The working cylinder of a twin-tube damper, open at both ends, 20,000 a year.

It stands on the shoulder of a base valve, which is our zero; the shoulder is 30 mm across, and a 27.04 mm spigot rises 3.5 mm from it. At 167.5 mm the shoulder of the rod guide closes the top, with a 27.04 mm spigot reaching 4 mm down. The two shoulders are clamped toward each other when the damper is closed, and both joints must hold oil.

A piston with a plastic guide band, made for a 27 mm bore, slides 100 mm in it and is put in from the top. Rebound raises the pressure inside to 65 bar. The outer shell has a 35 mm bore over 165 mm of this height, and the space between is the oil reservoir, which needs at least 30 cm³.

The wall is the real choice here. At 1.5 mm the hoop stress is 6.5 × 27 / (2 × 1.5) = 59 MPa, far below what S355 stands. The outside is then 30 mm, which uses the full width of the lower shoulder and leaves 255 mm² × 165 mm = 42 cm³ of reservoir. A 2.5 mm wall would leave only 26 cm³.

The tube is cut from drawn stock and faced square to 167.5 mm, since both ends seal by metal pressed on metal. The bore is honed to 27 mm for the band, and the spigots press into it with 0.04 mm of interference.

A 0.5 mm chamfer at each end of the bore leads in the spigots and, at the top, the piston's band. There are no holes or grooves: all oil passes through the valve and the guide. The tube lives in oil, so it needs no coating.

The part in FreeCAD (millimetres):

```python
"""Inner tube."""

import FreeCAD as App
import Part
from FreeCAD import Vector
from math import radians, tan

EDGE = 0.5
CAP_X = 15
CAP_T = 2.5
CAP_FLOOR_D = 21
CAP_SLOPE = 20
TUBE_END_X = 208
RIM_T = 1.3
BORE = 27
INNER_D = 30
SEAL_T = 2.5
GUIDE_H = 15
SPIGOT_H = 4
VALVE_FLANGE = 3
FOOT_H = 3.5
FOOT_X = CAP_X + CAP_T + ((INNER_D - CAP_FLOOR_D) / 2 + CAP_T / 2 * tan(radians(CAP_SLOPE / 2))) * tan(radians(CAP_SLOPE))
VALVE_X = FOOT_X + FOOT_H
INNER_X = VALVE_X + VALVE_FLANGE
SEAL_X = TUBE_END_X - RIM_T - SEAL_T
GUIDE_X = SEAL_X - GUIDE_H
INNER_L = GUIDE_X + SPIGOT_H - INNER_X

tube = Part.makeCylinder(INNER_D / 2, INNER_L).cut(Part.makeCylinder(BORE / 2, INNER_L))
bore_edges = [
    e for e in tube.Edges
    if isinstance(e.Curve, Part.Circle) and abs(e.Curve.Radius - BORE / 2) < 1e-6
]
tube = tube.makeChamfer(EDGE, bore_edges)  # leads the band in

result = tube
Part.show(result)
```
